Design the top panel of a 1,575 mm wide bedroom dresser. It must carry 35 kg on a 300 mm wide base with no more than 2.5 mm of sag, and a 19 kg mirror stands along its rear 32 mm.

Take the middle of the underside as datum, midway between the front and rear rails. The rails are 20 mm thick, centred 172.5 mm ahead and behind, with dowels at 200 and 600 mm left and right. The end panels are centred 778.5 mm left and right, with dowels at depths 0 and ±130 mm. All dowels are 8 mm thick and stand up 10 mm. A border is glued to the front edge, 182.5 mm ahead, and the top must cover a back panel whose rear face is 185.5 mm behind. Hands and dusters pass over the exposed edges. Yearly need: 6,000.

The clear span is the 325 mm between the rails, not the full width, so a plain board is enough. I choose 15 mm MDF, sawn, routed and sprayed.

Taking 400 N for margin on the 300 mm base, with a modulus of 2,500 MPa, the sag is 400 x 325³ / (48 x 2,500 x 281 x 300) = 1.4 mm. The mirror stands over the rear rail and hardly bends the panel.

The board measures 1,575 x 368 mm. It runs 3 mm further back than forward of the datum, which covers the back panel's upper edge. Fourteen blind holes in the underside take the dowels. They are 10.5 mm deep, leaving 4.5 mm below the painted surface.

I round the upper edges at the sides and rear to 2 mm for hands and paint. The front edge stays square, because a rounded one would leave a groove at the glued border.

The model, in OpenSCAD:

```openscad
// Top.

$fn = 96;

WIDTH = 1575;
DEPTH = 400;
MOULD_T = 32;
PANEL_T = 15;
REVEAL = 1.5;
TOP_ROUND = 2;
BACK_T = 3;
END_D = DEPTH - MOULD_T - BACK_T;
END_X = WIDTH / 2 - REVEAL - PANEL_T / 2;
RAIL_T = 20;
FRAME_Y = (END_D - RAIL_T) / 2;
DOWEL_D = 8;
GLUE_ROOM = 0.5;
SHALLOW = 10;
LONG_DOWELS = [-600, -200, 200, 600];
TOP_DOWELS = [-130, 0, 130];
BOTH = [-1, 1];
EPS = 0.01;

// Seen from the front: both upper corners rounded.
module front_profile() {
    hull() {
        translate([-WIDTH / 2, 0])
            square([WIDTH, PANEL_T - TOP_ROUND]);
        for (s = BOTH)
            translate([s * (WIDTH / 2 - TOP_ROUND), PANEL_T - TOP_ROUND])
                circle(r = TOP_ROUND);
    }
}

// Seen from the end: square at the front (-y), rounded at the back.
module end_profile() {
    depth = END_D + BACK_T;
    translate([-END_D / 2, 0])
        hull() {
            square([depth, PANEL_T - TOP_ROUND]);
            square([depth - TOP_ROUND, PANEL_T]);
            translate([depth - TOP_ROUND, PANEL_T - TOP_ROUND])
                circle(r = TOP_ROUND);
        }
}

// The rounded edges meet in a mitre at the back corners.
module top() {
    intersection() {
        translate([0, BACK_T / 2, 0])
            rotate([90, 0, 0])
                linear_extrude(height = END_D + BACK_T + 2 * EPS, center = true)
                    front_profile();
        rotate([90, 0, 90])
            linear_extrude(height = WIDTH + 2 * EPS, center = true)
                end_profile();
    }
}

module dowel_hole() {
    translate([0, 0, -EPS])
        cylinder(d = DOWEL_D, h = SHALLOW + GLUE_ROOM + EPS);
}

module dowel_holes() {
    for (s = BOTH) {
        for (y = TOP_DOWELS)
            translate([s * END_X, y, 0]) dowel_hole();
        for (x = LONG_DOWELS)
            translate([x, s * FRAME_Y, 0]) dowel_hole();
    }
}

difference() {
    top();
    dowel_holes();
}
```
